Hand pallet trucks bring piles of up to 1,000 kg onto a steel platform that lies flat on the floor. This part forms half of the platform's front edge, where the wheels climb.

1. The platform is a 20 mm steel plate with a notch in its front edge, 1,580 mm wide and 220 mm deep. Two of these parts fill it side by side.
2. Datum is the notch's rear edge at floor level. The top must be flush with the platform there, at 20 mm, and the front must end at 220 mm, level with the platform's front.
3. A fork roller brings about 3 kN. It must not meet a step that stops it.
4. The platform is lifted and turned upside down in each cycle, so nothing may come loose.
5. 80 a year.

This is a ramp that has to become one piece with the deck. I mill it from S355 flat, 790 x 220 x 20 mm, so, once the deck's edge is bevelled like its own, it welds to the deck right through and can be ground flush. Folded sheet would leave a hollow under the rollers.

The first 20 mm from the rear stay at full thickness, to match the deck's 20 mm at the weld. The remaining 200 mm fall from 20 to 1 mm, a slope of 1 in 10.5. The 1 mm land at the front is a step that a roller hardly notices, and it is less fragile than a knife edge. The underside stays flat, so the floor carries the wheel load.

The rear edge is bevelled above and below, 9 mm deep and 5.2 mm wide (30 degrees), which leaves a 2 mm root for the weld to melt through. Between two square edges the arc reaches only a few millimetres into the joint from each side, and grinding then takes off the bead. The deck's edge needs the same two bevels along the notch's 1,580 mm; I ask the platform's designer for them. As long as that edge is square, the joint can't be relied on to weld right through.

A thin wedge is awkward to grip under a cutter. Six 9 mm holes at 130 mm pitch take M8 screws that hold it on the mill. They lie 12 mm from the rear edge, which leaves 2.3 mm of metal between them and the bevels, and are welded shut afterwards.

CAD program (FreeCAD, mm):

```python
"""Deck nose."""

import FreeCAD as App
import Part
from FreeCAD import Vector

CLEARANCE = {4: 4.5, 5: 5.5, 6: 7, 8: 9, 10: 11, 12: 13.5, 16: 17.5}  # ISO 273, medium; coarse for the M6 of long covers
DECK_T = 20
NOSE = (790, 220)
NOSE_RAMP = 200
NOSE_LAND = 1
NOSE_BEVEL = (5.2, 9)  # width and depth, above and below on the rear edge; the deck's edge needs the same
NOSE_HOLES = [(130 * (k - 2.5), 12) for k in range(6)]


def bores(shape, d, *spots):
    """Holes right through, along z."""
    return shape.cut([Part.makeCylinder(d / 2, 400, Vector(x, y, -200)) for x, y in spots])


# welded in right through, and ground flush
width, depth = NOSE_BEVEL
profile = [(0, depth), (width, 0), (NOSE[1], 0), (NOSE[1], NOSE_LAND), (NOSE[1] - NOSE_RAMP, DECK_T), (width, DECK_T), (0, DECK_T - depth)]
points = [Vector(-NOSE[0] / 2, y, z) for y, z in profile]
part = Part.Face(Part.makePolygon(points + points[:1])).extrude(Vector(NOSE[0], 0, 0))
part = bores(part, CLEARANCE[8], *NOSE_HOLES)

result = part
Part.show(result)
```
